Two servo motors lie across a robot's forearm, each driving a toothed belt, and each needs a mount that lets the belt be tightened. Take the motor's axis and the floor of the belt pocket in the forearm's side as datum; that floor lies 6.5 mm below the face that takes the belt's cover. The motor's 60 mm square flange sits in a 63 mm high opening, flush with that floor; it has a pilot 50 mm across and 2.5 mm high, and four M4 threads on a 70 mm circle at 45°. Its pulley starts 5 mm out. The forearm offers four M4 threads, 14 mm apart along the belt and 75 mm across it, in that floor; the pocket is long and 77 mm across, and widens at the same depth to 86 mm over a length of 32 mm at the threads. The belt pulls with up to 150 N, 12.6 mm out, and the 1.3 kg motor's centre lies 50 mm behind the floor. The motor must slide at least 1.5 mm either way. The yearly need is 800, in a closed, dry space.

The motor fills the opening, so the mount has to bridge it: a 60 mm square on the flange, with an ear above and below that reaches the forearm's threads. All of it lies in one plane, so it is laser cut from S235 sheet and zinc plated, with no bending or milling.

At 3 mm, the plate is just thicker than the 2.5 mm pilot and leaves 2 mm to the pulley. Belt pull and motor weight tilt it by 150 × 0.0126 + 13 × 0.05 = 2.5 N m. Half of that twists each 27 mm ear, at 3 × 1,270 / (27 × 3²) = 16 MPa, which is low for this steel.

Slots 8.5 × 4.5 mm give 2 mm of travel either way, and the 27 mm ears keep 0.5 mm to the recess at each end of it. Four M4 at 2 kN each hold about 800 N by friction, well above the belt's pull. The 50.3 mm hole centres the motor.

The part in CadQuery (millimetres):

```python
"""Wrist motor plate."""

import cadquery as cq

M4_HOLE = 4.5
MOTOR_SIDE, MOTOR_PILOT, MOTOR_PCD = 60, 50, 70
WRIST_PLATE_T = 3
EAR_WIDTH, EAR_LENGTH = 27, 85
TENSION = 2  # each motor slides this far either way to tighten its belt

# square motor plate with an ear at each end
body = (
    cq.Workplane("XY")
    .rect(MOTOR_SIDE, MOTOR_SIDE)
    .extrude(WRIST_PLATE_T)
    .union(cq.Workplane("XY").rect(EAR_WIDTH, EAR_LENGTH).extrude(WRIST_PLATE_T))
)

# outer corners, then the inner corners at the roots of the ears
body = (
    body.edges("|Z")
    .filter(lambda e: abs(e.Center().x) > MOTOR_SIDE / 2 - 1 or abs(e.Center().y) > EAR_LENGTH / 2 - 1)
    .fillet(4)
)
body = (
    body.edges("|Z")
    .filter(lambda e: abs(e.Center().x) < EAR_WIDTH / 2 + 1 and abs(e.Center().y) < MOTOR_SIDE / 2 + 1)
    .fillet(2)
)

result = (
    body.faces(">Z")
    .workplane(origin=(0, 0, 0))
    .hole(MOTOR_PILOT + 0.3)
    .faces(">Z")
    .workplane(origin=(0, 0, 0))
    .polarArray(MOTOR_PCD / 2, 45, 360, 4)
    .hole(M4_HOLE)
    .faces(">Z")
    .workplane(origin=(0, 0, 0))
    .rarray(14, 75, 2, 2)
    .slot2D(M4_HOLE + 2 * TENSION, M4_HOLE)
    .cutThruAll()
)
```
